Two steel end frames carry a desk, and this member joins them low down at the rear. It steadies the desk sideways, and people will rest their feet on it. Datum: mid-length, on the axis of the frames' 20 mm square stretchers, with which it should line up.

- The stretchers' inner faces are 1,060 apart; the member fills that space.
- From each face a solid steel stub, 15 mm square with its corners turned to 19 across, reaches 70 inward. Its lower face is 8.5 below the axis. It has M6 threads 20 and 50 from the stretcher, open downwards.
- A foot may press with 300 N anywhere.
- The buyer slides it on and fixes it with a hex key; the fixings must not show from above.
- Black, for indoor use; 3,000 a year.

The stubs ask for a square tube, and the stretchers for one 20 mm outside. With a 1.5 mm wall its inside is 17 square, and its lower wall lies exactly against the stubs' lower faces.

A 300 N foot at the middle gives 300 x 1,060/4 = 79.5 Nm. The section modulus is about 607 mm³, so the stress is about 130 MPa. S235 steel yields at 235. The bar sags about 6 mm under that load and springs back.

It is sawn to 1,060 and drilled in a jig, then powder-coated black. Four 7 mm holes, 20 and 50 from the ends, go through the lower wall only, so nothing shows from above. They are plain clearance holes: a 1.5 mm wall is too thin for an M6 thread, and the stubs have one. The tube's weld seam goes on top, where the stubs leave 2 mm free.

The model, in CadQuery:

```python
"""Crossbar. The tube's seam lies on top, where the spigots leave most room."""

import cadquery as cq

M6_CLEAR = 7
LEG_X = 540
TUBE = 20
TUBE_R = 2
WALL = 1.5
TUBE_INNER_R = 0.5
SPIGOT_HOLES = (20, 50)
CROSSBAR_X = LEG_X - TUBE / 2
BOTH = (-1, 1)


def square_tube(length, wall):
    inner = TUBE - 2 * wall
    bore = cq.Workplane("XY").box(length, inner, inner).edges("|X").fillet(TUBE_INNER_R)
    return cq.Workplane("XY").box(length, TUBE, TUBE).edges("|X").fillet(TUBE_R).cut(bore)


holes = (
    cq.Workplane("XY", origin=(0, 0, -TUBE / 2))
    .pushPoints([(s * (CROSSBAR_X - x), 0) for s in BOTH for x in SPIGOT_HOLES])
    .circle(M6_CLEAR / 2)
    .extrude(WALL)
)

crossbar = square_tube(2 * CROSSBAR_X, WALL).cut(holes)

result = crossbar
```
